- Closes the front of a screw-driven end support, and guides both its ball screw and its quill.
- Datum: ball screw axis; y towards the operator, z up, in mm.
- Screw end: a bearing 19 across and 6 wide, free to float lengthwise.
- Quill: 12 mm shaft at z 37.5, in a bought bush 16 across and 8 long. It must run parallel to the screw.
- The base's end face spans y -37.8 to 26.8, z -42.5 to -32. It has M4 threads at y -24 and 14, z -37.25, and 3 mm dowels, 4 proud, at y -33 and 22, same height.
- Sheet covers touch both sides, each with an M3 screw at z 3. The roof's inside is at z 57.3.
- Worst load: the carriage stalls against the rear face at z -16 with 1,200 N.
- 120 a year.

Two axes must stay parallel, so both seats are bored in one set-up in one milled 6061 plate. The plate is 8 mm thick, which is also the bush's length.

The bearing seat is 6.2 mm deep for a 6 mm ring, with a 17 mm hole beyond it. That gives the ring its float and a shoulder. The quill's bush presses into a plain 16 mm bore above.

The outline fills the space between the covers, 64.6 mm wide, and stops 0.3 mm under the roof. Both edges carry M3 threads for the covers. Two blind holes fit the base's dowels, and the M4 heads are sunk 4.4 mm.

In a stall the plate bends most at its screw line, where the holes leave 454 mm³: 1,200 x 21.25 / 454 = 56 MPa, which is harmless. The two M4 screws fare worse. With the plate pivoting on its lower edge they see about 3 kN each, so this stop is for accidents only.

The model, in FreeCAD:

```python
"""Tail front plate, drawn from the ball screw's axis at its rear face. BACK is +y, which looks towards the operator here."""

import FreeCAD as App
import Part
from FreeCAD import Vector

DECK_Z = 205
COVER_T = 1.21
SLIDE_TOP = -32
PLATE_T = 8
BEARING_D = 19
BEARING_W = 6
END_FLOAT = 0.2
END_DOWEL_DEEP = 4
AXIS_Y = 93
AXIS_Z = 285
TAIL_Z = 247.5
HOUSING_FRONT = 65
HOUSING_BACK = 132
HOUSING_TOP = 306
TAIL_FRONT, TAIL_BACK = AXIS_Y - HOUSING_FRONT - COVER_T, AXIS_Y - HOUSING_BACK + COVER_T
TAIL_BOTTOM, QUILL_Z = DECK_Z - TAIL_Z, AXIS_Z - TAIL_Z
TAIL_END_SCREWS, TAIL_END_DOWELS = (
    [(y, (TAIL_BOTTOM + SLIDE_TOP) / 2) for y in row] for row in ((-24, 14), (-33, 22)))
HOUSING_END_SCREW_Z = 3
BUSH_D = 16
PITCH = {3: 0.5, 4: 0.7, 5: 0.8, 6: 1}
CLEARANCE = {3: 3.4, 4: 4.5, 5: 5.5, 6: 6.6}
COUNTERBORE = {3: 6, 4: 8, 5: 10, 6: 11}
SINK = {3: 3.5, 4: 4.4, 5: 5.7, 6: 6.5}  # heads just under the face
SLIP = 0.02
LEAD_IN = 0.4
RIGHT = Vector(1, 0, 0)
LEFT = Vector(-1, 0, 0)
BACK = Vector(0, 1, 0)
FRONT = Vector(0, -1, 0)


def on_end(way, x, spots):
    return [(Vector(x, y, z), way) for y, z in spots]


def on_side(way, y, spots):
    return [(Vector(x, y, z), way) for x, z in spots]


def drilled(part, places, d, depth):
    for point, way in places:
        part = part.cut(Part.makeCylinder(d / 2, depth, point, -way))
    return part


def tapped(part, places, d, depth):
    """Blind threads, drilled three pitches deeper."""
    part = drilled(part, places, d, depth)
    return drilled(part, places, d - PITCH[d], depth + 3 * PITCH[d])


def reamed(part, places, d, depth):
    """Blind dowel holes, drilled a little deeper."""
    part = drilled(part, places, d, depth)
    return drilled(part, places, round(d) - 0.2, depth + 1)


def counterbored(part, places, d, depth, sink):
    part = drilled(part, places, CLEARANCE[d], depth)
    return drilled(part, places, COUNTERBORE[d], sink)


def seat(part, places, d, depth):
    """A bore that fits, with its lead-in."""
    part = drilled(part, places, d, depth)
    for point, way in places:
        part = part.cut(Part.makeCone(d / 2 + LEAD_IN, d / 2 - LEAD_IN, 2 * LEAD_IN, point, -way))
    return part


def dowelled(part, places):
    """Where a plate sits on the two dowels in a base's end."""
    return reamed(part, places, 3 + SLIP, END_DOWEL_DEEP + 0.5)


def floating_seat(part):
    part = drilled(part, on_end(LEFT, 0, [(0, 0)]), BEARING_D - 2, PLATE_T)
    return seat(part, on_end(LEFT, 0, [(0, 0)]), BEARING_D, BEARING_W + END_FLOAT)


def make_tail_front_plate():
    top = HOUSING_TOP - COVER_T - 0.3 - TAIL_Z
    plate = Part.makeBox(PLATE_T, TAIL_FRONT - TAIL_BACK, top - TAIL_BOTTOM, Vector(0, TAIL_BACK, TAIL_BOTTOM))
    plate = plate.makeFillet(2, [e for e in plate.Edges if abs(e.BoundBox.XLength - PLATE_T) < 0.01])
    plate = floating_seat(plate)
    plate = seat(plate, on_end(LEFT, 0, [(0, QUILL_Z)]), BUSH_D, PLATE_T)
    plate = counterbored(plate, on_end(RIGHT, PLATE_T, TAIL_END_SCREWS), 4, PLATE_T, SINK[4])
    plate = dowelled(plate, on_end(LEFT, 0, TAIL_END_DOWELS))
    for way, y in ((BACK, TAIL_FRONT), (FRONT, TAIL_BACK)):
        plate = tapped(plate, on_side(way, y, [(PLATE_T / 2, HOUSING_END_SCREW_Z)]), 3, 6.5)
    return plate


result = make_tail_front_plate()
Part.show(result)
```
